Hold a 0.16 kg safety laser scanner steady at the front of an indoor warehouse robot, so that its beam stays level while the robot crosses floor joints. Taking the point on the steel floor plate below the scanner's centre as datum, the scanner's base must sit 24 mm up. Its case is 50 mm square, and its flange is 76 mm long and 3 mm thick, with M3 x 6 screws driven from above at 32 mm to each side. The floor plate has M4 threads at 68 mm to each side, also reached from above. One per robot, 800 a year.

All four screws go in from above, and the scanner's lie between the floor's. A hat section follows from that: a raised top with a foot on each side. It is laser-cut from 3 mm S235, bent four times and zinc-plated.

The top is 99 mm across. With 3 mm inner bend radii it stays flat to 43.5 mm from the middle, so the scanner's 76 mm flange lies fully on it. The feet reach out to 78 mm and are flat from 52.5 mm, which leaves room for an M4 head at 68.

I make it 50 mm wide, like the scanner's case. For so light a unit, two upright walls of that width are stiff without ribs.

The M3 threads are cut in the sheet itself. A 6 mm screw passes the 3 mm flange and fills the 3 mm of thread, with no nut under the hat. The feet have plain 4.5 mm holes.

The model, in FreeCAD:

```python
"""Scanner bracket."""

import FreeCAD as App
import Part
from FreeCAD import Vector

SIDES = (1, -1)  # left, right
FLOOR_Z = 31
FLOOR_T = 5
BED = FLOOR_Z + FLOOR_T
SCANNER_Z = 60
SHEET_T = 3
SHEET_R = 3
CLEAR = {3: 3.4, 4: 4.5, 5: 5.5, 6: 6.6, 8: 9, 10: 11}  # ISO 273 holes
SCANNER_SCREWS, SCANNER_FEET = [(s * 32, 0) for s in SIDES], [(s * 68, 0) for s in SIDES]


def bent_strip(line, width, thickness, radius):
    """Sheet that is bent square along its middle line."""
    points = [Vector(x, 0, z) for x, z in line]
    runs = [(b - a).normalize() for a, b in zip(points, points[1:])]
    normals = [Vector(-d.z, 0, d.x) for d in runs]
    offsets = [normals[0]] + [a + b for a, b in zip(normals, normals[1:])] + [normals[-1]]
    outline = [p + o * (thickness / 2) for p, o in zip(points, offsets)]
    outline += [p - o * (thickness / 2) for p, o in zip(points, offsets)][::-1]
    profile = Part.Face(Part.makePolygon(outline + outline[:1]))
    strip = profile.translated(Vector(0, -width / 2, 0)).extrude(Vector(0, width, 0))

    # inside and outside of the bends
    bends = [(p, (b - a) * (thickness / 2)) for p, a, b in zip(points[1:-1], runs, runs[1:])]
    inside = [p + v for p, v in bends]
    outside = [p - v for p, v in bends]
    for corners, r in ((inside, radius), (outside, radius + thickness)):
        edges = [e for e in strip.Edges if any((e.CenterOfMass - c).Length < 0.001 for c in corners)]
        strip = strip.makeFillet(r, edges)
    return strip


SCANNER_BRACKET = [(s * x, z) for s in (-1, 1) for x, z in [(48, SCANNER_Z - BED - SHEET_T / 2), (48, SHEET_T / 2), (78, SHEET_T / 2)][::s]]
SCANNER_BRACKET_W = 50

bracket = bent_strip(SCANNER_BRACKET, SCANNER_BRACKET_W, SHEET_T, SHEET_R)
holes = [
    Part.makeCylinder(d / 2, SCANNER_Z - BED + 2, Vector(x, y, -1))
    for places, d in ((SCANNER_FEET, CLEAR[4]), (SCANNER_SCREWS, 3))
    for x, y in places
]

result = bracket.cut(holes)
Part.show(result)
```
